- Covers and cools the drive board at the end of a vehicle's wheel motor, to IP54, in still air up to 40 °C.
- Datum: the motor's rear plate, z positive outward; x, y from the shaft.
- Rear plate: a round collar, 92.9 mm outside and 4 mm high, with an O-ring. M4 threads lie 4.5 mm below the datum at radius 53, 31.5° and quarter turns.
- Board: six transistors along y = 14, within 54 mm, tops at z = 7.1, cooled through a 1 mm soft pad. Capacitors reach z = 16.55.
- Cable outlet: a 24 × 24 mm block centred at y = −14 on the outer face, sealed by a 1 mm gasket. This rings the cores' passage and runs on under the block's cable seal to y = −8.5; its last 6 mm are a strip 21 mm long across, with round ends. M2 screws at x = ±9.7, y = −22 and −5.5 enter 4 mm. Cores need a passage about 12 × 10 mm at y = −18.5.
- It must come off for service despite the O-ring.
- Yearly need: 500.

Heat has to travel from small transistors to the outside air. A 54 × 7 mm rib reaches down from the roof and stops 0.75 mm above them, which squeezes the pad by a quarter. Outside, thirteen low fins add surface; the gaps between them stop short of the cable block so that it seats flat.

At 500 a year a casting die is hard to pay back, so the cap is milled from 6061, the inside first, and black anodised. The wall is 3 mm. The roof is 1.6 mm between fins and clears the capacitors by 0.85 mm.

Four bosses outside the bore take long M4 screws down to the housing, so no screw opens the sealed space. The M2 threads are 5.5 mm deep, more than the 3.6 mm roof, so small studs inside keep them blind.

The gasket lies in a 0.8 mm pocket, which fixes its squeeze when the block seats on metal. Two notches at the rim take a lever.

The part in build123d (millimetres):

```python
"""Cap. The brief's datum, the rear plate's outer face, lies at z = 72 here (REAR_Z); x and y are the brief's."""

import math
from build123d import *

LEAD_IN = 0.5  # chamfer at the bore's mouth, which leads it over the O-ring
CLEARANCE = {2: 2.4, 3: 3.4, 4: 4.5, 5: 5.5, 6: 6.6, 8: 9}
SINK = 2.24  # head of an ISO 10642 screw over its thread
REAR_Z = 72
CAP_D, FIN_ROOT_Z, FIN_Z, CAP_Z = 99, 91, 93, 93.5
FIN_D, FIN_PITCH, FIN_GAP, FIN_GAPS = 97, 7.8, 4, 12
BOSS_R, BOSS_ANGLE, BOSS_W, BOSS_L, BOSS_RELIEF = 53, 31.5, 12, 16, 3
BOSS_FILLET = 3.2
CAP_SCREW = 4
CAP_BORE = 93
CAP_FLOOR_Z = 89.4
COLLAR_L = 4
COLLAR_Z = REAR_Z + COLLAR_L
RIB_L, RIB_W, ISLAND_R, STUD_D, STUD_Z = 54, 7, 2, 6, 86.5
PRY_NOTCH_D, PRY_NOTCH_H, PRY_NOTCH_R, PRY_NOTCH_SIDE = 6, 1.5, 54, 6.5  # under two opposite bosses, to lever the cap off its O-ring
WINDOW_W, WINDOW_L, WINDOW_CORNER, WINDOW_Y = 12.4, 10, 1.5, -18.5  # the cables' cores pass here
BLOCK_W = 24
BLOCK_L = 24
BLOCK_Y = -14
BLOCK_SCREW = 2
BLOCK_SCREW_X = 9.7
BLOCK_SCREW_YS = (-22, -5.5)
BLOCK_TAP = 5.5
GASKET_T = 1
GASKET_SQUEEZE = 0.2
BLOCK_WALL = 1.5
GASKET_W, GASKET_EARS, GASKET_EAR_W = WINDOW_W + 2 * BLOCK_WALL, 21, 6  # it lies in a pocket of the cap, and the block seats on the cap all round it
JAW_L = 5
MOUTH_Y = BLOCK_Y + BLOCK_L / 2
SEAL_Y = MOUTH_Y - BLOCK_WALL - JAW_L
GASKET_Z = FIN_Z + GASKET_SQUEEZE - GASKET_T
BOARD_T = 1.6
FET = (5, 6, 0.75)
FET_Y = 14
PAD_T, PAD_SQUEEZE = 1, 0.25  # one pad lies between transistors and cap, one between board and rear plate
BOARD_Z = COLLAR_Z + PAD_T - PAD_SQUEEZE
BOARD_TOP_Z = BOARD_Z + BOARD_T
RIB_Z = BOARD_TOP_Z + FET[2] + PAD_T - PAD_SQUEEZE


def polar(radius, count, start=0):
    turns = [math.radians(start + 360 * k / count) for k in range(count)]
    return [(radius * math.cos(a), radius * math.sin(a)) for a in turns]


CAP_SCREWS = polar(BOSS_R, 4, BOSS_ANGLE)
BLOCK_SCREWS = [(side * BLOCK_SCREW_X, y) for y in BLOCK_SCREW_YS for side in (-1, 1)]
CENTRE = [(0, 0)]


def rounds(places, d, z0, z1, mode=Mode.ADD):
    with Locations(*[(x, y, (z0 + z1) / 2) for x, y in places]):
        Cylinder(d / 2, abs(z1 - z0), mode=mode)


def holes(places, d, z0, z1):
    rounds(places, d, z0, z1, Mode.SUBTRACT)


def countersinks(places, d, z, way):
    """For ISO 10642 screws whose heads lie flush in the face at z; way is the side that the face looks to."""
    depth = (SINK - 1) * d / 2
    with Locations(*[Location((x, y, z - way * depth / 2), (90 - 90 * way, 0, 0)) for x, y in places]):
        Cone(d / 2, SINK * d / 2, depth, mode=Mode.SUBTRACT)


def rims(part, *circles):
    """The round edges about the axle, each given as (diameter, station)."""
    return [e for e in part.edges().filter_by(GeomType.CIRCLE) if any(abs(2 * e.radius - d) < 0.005 and (e.arc_center - Vector(0, 0, z)).length < 0.005 for d, z in circles)]


def patch(width, length, corner, y):
    with BuildSketch() as shape:
        with Locations((0, y)):
            RectangleRounded(width, length, corner)
    return shape.sketch


def lifted(sketch, z):
    return sketch.moved(Location((0, 0, z)))


def rib_outline():
    """The strip along the transistors where cap and rear plate take their heat."""
    return patch(RIB_L, RIB_W, ISLAND_R, FET_Y)


def cap_bosses(more=0):
    with BuildSketch() as bosses:
        with PolarLocations(BOSS_R + BOSS_W / 2 - BOSS_L / 2, 4, BOSS_ANGLE):
            SlotOverall(BOSS_L + 2 * more, BOSS_W + 2 * more)
    return bosses.sketch


def cap_outline():
    with BuildSketch() as round_:
        Circle(CAP_D / 2)
        add(cap_bosses())
        fillet([v for v in round_.vertices() if abs(math.hypot(v.X, v.Y) - CAP_D / 2) < 0.01 and abs(v.Y) > 1], BOSS_FILLET)
    return round_.sketch


def fin_gap_lines():
    """The middle line of each gap between fins; they stop short of the cable block's seat."""
    lines = []
    for x in (FIN_PITCH * (k - (FIN_GAPS - 1) / 2) for k in range(FIN_GAPS)):
        end = math.sqrt((CAP_D / 2) ** 2 - x * x)
        if abs(x) < BLOCK_W / 2:
            lines += [((x, -end), (x, BLOCK_Y - (BLOCK_L + FIN_GAP) / 2)), ((x, BLOCK_Y + (BLOCK_L + FIN_GAP) / 2), (x, end))]
        else:
            lines.append(((x, -end), (x, end)))
    return lines


def fin_gaps():
    with BuildSketch() as gaps:
        Circle(FIN_D / 2 + FIN_GAP)
        Circle(FIN_D / 2, mode=Mode.SUBTRACT)
        for (x, y0), (_, y1) in fin_gap_lines():
            with Locations((x, (y0 + y1) / 2)):
                SlotCenterToCenter(y1 - y0, FIN_GAP, rotation=90)
        add(cap_bosses(BOSS_RELIEF))
        add(cap_bosses(), mode=Mode.SUBTRACT)
    return gaps.sketch


def pry_notches():
    with BuildSketch() as notches:
        for turn, side in ((90, -1), (270, 1)):
            with Locations(Rotation(0, 0, BOSS_ANGLE + turn)):
                with Locations((PRY_NOTCH_R, side * PRY_NOTCH_SIDE)):
                    Circle(PRY_NOTCH_D / 2)
    return notches.sketch


def cable_window():
    return patch(WINDOW_W, WINDOW_L, WINDOW_CORNER, WINDOW_Y)


def gasket_outline():
    """Round the window, and on under the cable seal."""
    back = WINDOW_Y - WINDOW_L / 2 - BLOCK_WALL
    with BuildSketch() as shape:
        add(patch(GASKET_W, SEAL_Y - back, WINDOW_CORNER, (SEAL_Y + back) / 2))
        with Locations((0, SEAL_Y - GASKET_EAR_W / 2)):
            SlotOverall(GASKET_EARS, GASKET_EAR_W)
    return shape.sketch


with BuildPart() as cap:
    extrude(lifted(cap_outline(), REAR_Z), FIN_Z - REAR_Z)
    extrude(lifted(cap_bosses(), FIN_Z), CAP_Z - FIN_Z)
    extrude(lifted(fin_gaps(), FIN_ROOT_Z), FIN_Z - FIN_ROOT_Z, mode=Mode.SUBTRACT)
    holes(CENTRE, CAP_BORE, REAR_Z, CAP_FLOOR_Z)
    chamfer(rims(cap, (CAP_BORE, REAR_Z)), LEAD_IN)
    extrude(lifted(rib_outline(), RIB_Z), CAP_FLOOR_Z - RIB_Z)
    rounds(BLOCK_SCREWS, STUD_D, STUD_Z, CAP_FLOOR_Z)  # keep the block's threads blind
    extrude(lifted(gasket_outline(), GASKET_Z), FIN_Z - GASKET_Z, mode=Mode.SUBTRACT)
    extrude(lifted(cable_window(), CAP_FLOOR_Z), GASKET_Z - CAP_FLOOR_Z, mode=Mode.SUBTRACT)
    extrude(lifted(pry_notches(), REAR_Z), PRY_NOTCH_H, mode=Mode.SUBTRACT)
    holes(CAP_SCREWS, CLEARANCE[CAP_SCREW], REAR_Z, CAP_Z)
    countersinks(CAP_SCREWS, CAP_SCREW, CAP_Z, 1)
    holes(BLOCK_SCREWS, BLOCK_SCREW, FIN_Z - BLOCK_TAP, FIN_Z)

result = cap.part
```
